Please design the moving contact of a hand-held bore gauge. It slides in a fixed stainless bush and passes the bore wall's movement to a lever inside.

Datum is the bush's rear face; forward is toward the wall. The bush has a 3.00 mm bore and is 14.1 mm long. You carry a bought 2 mm carbide ball whose tip stands 16.0 mm forward at rest. A 2.5 mm steel ball on the lever bears on your rear end, on the axis, 6.0 mm behind the datum at rest.

Travel is 1.5 mm inward, and you must stop yourself both ways. Behind the bush is a chamber 5.5 mm across and 3.0 mm deep; its brass floor has a 3.3 mm hole for your tail. Springs push you out with up to 4.5 N. A shove of 100 N inward must not reach the lever. Expect oil and fine chips, and 300 strokes a shift. We need 2,000 a year.

Two things rub here, the journal in its bush and the lever's ball on the rear end, so I turn the piece in 420 stainless, harden it and grind both. The journal is 2.97 mm, giving 0.03 mm of play over 14.1 mm of bush, nearly five diameters. The tail keeps that size and clears its 3.3 mm hole.

One shoulder makes both stops. It is 1.5 mm thick in a 3.0 mm chamber, which leaves exactly the 1.5 mm stroke. At 4.8 mm across it clears the chamber wall by 0.35 mm and bears on 9.5 mm² of floor, so 100 N gives 10.5 MPa, easy for brass.

The ball sits in a seat reamed 0.02 mm under its size, on the cone the drill leaves, with 0.6 mm standing proud. The seat's wall is only 0.5 mm, and hard steel could crack there when the ball is pressed in. The hardening therefore stops 2 mm short of the front end. That soft end slides in the bush too, so its wear is to be tested.

CAD program (CadQuery, mm):

```python
"""Contact. z runs forward; the datum, the bush's rear face, lies at z = 12 (BUSH_END)."""

import cadquery as cq

PLAY = 0.03  # running fits, off the shaft
PIN_TIGHT = 0.02
STROKE = 1.5
ARM = 4
BALL_D = 2.5
BUSH_END = 12
CONTACT_D, CONTACT_TIP, SHOULDER_D, SHOULDER_T = 3, 28, 4.8, 1.5
POINT_D, POINT_PROUD, POINT_SEAT = 2, 0.6, 0.97  # carbide ball; it lies on the cone of its seat
CONTACT_END = ARM + STROKE / 2 + BALL_D / 2


def drilled(d, mouth, depth):
    """Half section of a drilled hole with its point, from mouth by depth along z."""
    point = depth + 0.3 * d * (1 if depth > 0 else -1)
    return (
        cq.Workplane("XZ")
        .polyline([(0, mouth), (d / 2, mouth), (d / 2, mouth + depth), (0, mouth + point)])
        .close()
    )


def point_seat(tip, inward):
    """Half section of the seat of a carbide ball whose tip lies at that height."""
    return drilled(POINT_D - PIN_TIGHT, tip + inward * POINT_PROUD, inward * POINT_SEAT)


shoulder = (
    cq.Workplane("XY", origin=(0, 0, BUSH_END - SHOULDER_T))
    .circle(SHOULDER_D / 2)
    .extrude(SHOULDER_T)
)

contact = (
    cq.Workplane("XY", origin=(0, 0, CONTACT_END))
    .circle((CONTACT_D - PLAY) / 2)
    .extrude(CONTACT_TIP - POINT_PROUD - CONTACT_END)
    .faces("<Z or >Z")
    .edges()
    .chamfer(0.1)
    .union(shoulder)
    .cut(point_seat(CONTACT_TIP, -1).revolve(360, (0, 0, 0), (0, 1, 0)))
)

result = contact
```
